A lantern's glass globe stands on a plate that rises with it for lighting. Heights are from the shoulder of the burner's cone, on which the plate rests when lowered.

- Cone: 36 mm across above the shoulder. The shoulder is flat from 39 to 46.5 mm diameter, and a 51.5 mm skirt hangs below it.
- Glass: 235 g, foot 92.4 mm across, standing 4.5 mm below the shoulder. It needs 1 to 2 mm of play in diameter.
- Two 2.5 mm wires, hooked at the end, carry the plate 57 mm to left and right of the axis, 7.5 mm up. The hooks go in while the plate is level, and it then tips back 33.5 degrees on them.
- Frame tubes stand at least 73 mm from the axis on both sides.
- Cool air must enter inside the glass through small openings.
- Heat from a cone at 250 °C. 50,000 a year.

One drawing in 0.46 mm DC01 steel gives seat, rim and hanging points together. It is drawn in two stages, pierced, and finished in heat-resisting paint.

The middle is raised by 5 mm and rests on the cone's shoulder, with a 40 mm hole that clears the cone by 2 mm all round. Outside it the plate drops to a flat floor for the glass. The upright wall round the floor is 94.1 mm inside, 1.7 mm wider than the foot.

Above the wall the rim flares out at 30 degrees to 102 mm. On two sides it runs on into lugs 9.5 mm wide, 117 mm over both, well inside the tubes. Each lug has a 5.6 x 3.8 mm slot, long enough for the hook to pass while the plate is level.

The floor has 108 holes of 2.5 mm in three circles, all inside the glass: 530 mm² for cooling air.

CAD program (FreeCAD, mm):

```python
"""Globe plate. Z = 0 is the floor's upper face, where the glass stands, 4.5 mm below the cone's shoulder.

Constants ending in _Z are heights above the lantern's foot.
"""

from math import cos, radians, tan
import FreeCAD as App
import Part
from FreeCAD import Vector

SHEET = 0.46
CORNER = 1.5  # usual corner radius of the drawn pieces
DECK_Z = 53
CHAMBER_D = 50
CHAMBER_H = 20.5
CONE_D = 36
SEAT_Z = DECK_Z + CHAMBER_H + SHEET  # the cone's shoulder
PLATE_D, PLATE_Z, PLATE_RIM_D, PLATE_FLARE_Z, PLATE_FLARE = 95, 69, 102, 78, 30
PLATE_HOLE_D, PLATE_HOLES = 2.5, [(32.5, 30), (37.5, 36), (42, 42)]  # radius and count of each circle
LUG_X, LUG_D, LUG_SLOT = 53.8, 9.5, (5.6, 3.8)  # the slot lets the side wire's hook through while the plate lies level
GLOBE_Z = PLATE_Z + SHEET


def rounded(corners, t=0):
    """Ends of the straights through rounded corners, with the middle of each arc between them, t to the right; each corner is a point followed by its radius."""
    points = [Vector(x, 0, z) for x, z, _ in corners]
    ways = [(b - a).normalize() for a, b in zip(points, points[1:])]
    sides = [Vector(w.z, 0, -w.x) * t for w in ways]
    ends = [points[0] + sides[0]]
    for i in range(1, len(points) - 1):
        a, b = ways[i - 1], ways[i]
        radius, half = corners[i][-1], a.getAngle(b) / 2
        reach = radius * tan(half)
        along = (a + b).normalize()
        outward = (a - b).normalize()
        middle = points[i] - outward * (radius / cos(half) - radius) + Vector(along.z, 0, -along.x) * t
        ends += [points[i] - a * reach + sides[i - 1], middle, points[i] + b * reach + sides[i]]
    ends.append(points[-1] + sides[-1])
    return ends


def line(a, b):
    return Part.LineSegment(a, b).toShape()


def draw(ends):
    """Straights joined by tangent arcs, from the first end onward."""
    edges, point = [], ends[0]
    for start, middle, end in zip(ends[1:-1:3], ends[2:-1:3], ends[3:-1:3]):
        edges += [line(point, start), Part.Arc(start, middle, end).toShape()]
        point = end
    return edges + [line(point, ends[-1])]


def flare_z(r):
    return PLATE_FLARE_Z - GLOBE_Z + (r - PLATE_D / 2) * tan(radians(PLATE_FLARE))


def plate_line():
    r, seat, end = PLATE_D / 2 - SHEET, SEAT_Z + SHEET - GLOBE_Z, LUG_X + LUG_D / 2 + 1
    return [
        ((CONE_D + 4) / 2, seat, 0),
        (CHAMBER_D / 2 + 0.5, seat, 2),
        (CHAMBER_D / 2 + 4, 0, CORNER),
        (r, 0, 1),
        (r, flare_z(r), 2),
        (end, flare_z(end), 0),
    ]


def slot(x, length, width):
    """Upright slot-shaped prism, lying along X and centred on x."""
    a, r, z = (length - width) / 2, width / 2, -20
    right, left = x + a, x - a
    wire = Part.Wire([
        line(Vector(left, -r, z), Vector(right, -r, z)),
        Part.Arc(Vector(right, -r, z), Vector(right + r, 0, z), Vector(right, r, z)).toShape(),
        line(Vector(right, r, z), Vector(left, r, z)),
        Part.Arc(Vector(left, r, z), Vector(left - r, 0, z), Vector(left, -r, z)).toShape(),
    ])
    return Part.Face(wire).extrude(Vector(0, 0, 40))


# The round sheet, open in the middle for the cone
upper = rounded(plate_line())
lower = rounded(plate_line(), SHEET)[::-1]
section = Part.Wire(draw(upper) + [line(upper[-1], lower[0])] + draw(lower) + [line(lower[-1], upper[0])])
plate = Part.Face(section).revolve(Vector(0, 0, 0), Vector(0, 0, 1), 360)

# The rim and its two slotted lugs
outline = Part.makeCylinder(PLATE_RIM_D / 2, 40, Vector(0, 0, -20))
outline = outline.fuse(slot(0, 2 * LUG_X + LUG_D, LUG_D)).removeSplitter()
outline = outline.cut([slot(x, *LUG_SLOT) for x in (-LUG_X, LUG_X)])
plate = plate.common(outline)

# The circles of air holes
holes = []
for r, n in PLATE_HOLES:
    for i in range(n):
        centre = App.Rotation(Vector(0, 0, 1), 360 * i / n).multVec(Vector(r, 0, 0))
        holes.append(Part.makeCylinder(PLATE_HOLE_D / 2, 6, centre - Vector(0, 0, 3)))
plate = plate.cut(holes)

result = plate.removeSplitter()
Part.show(result)
```
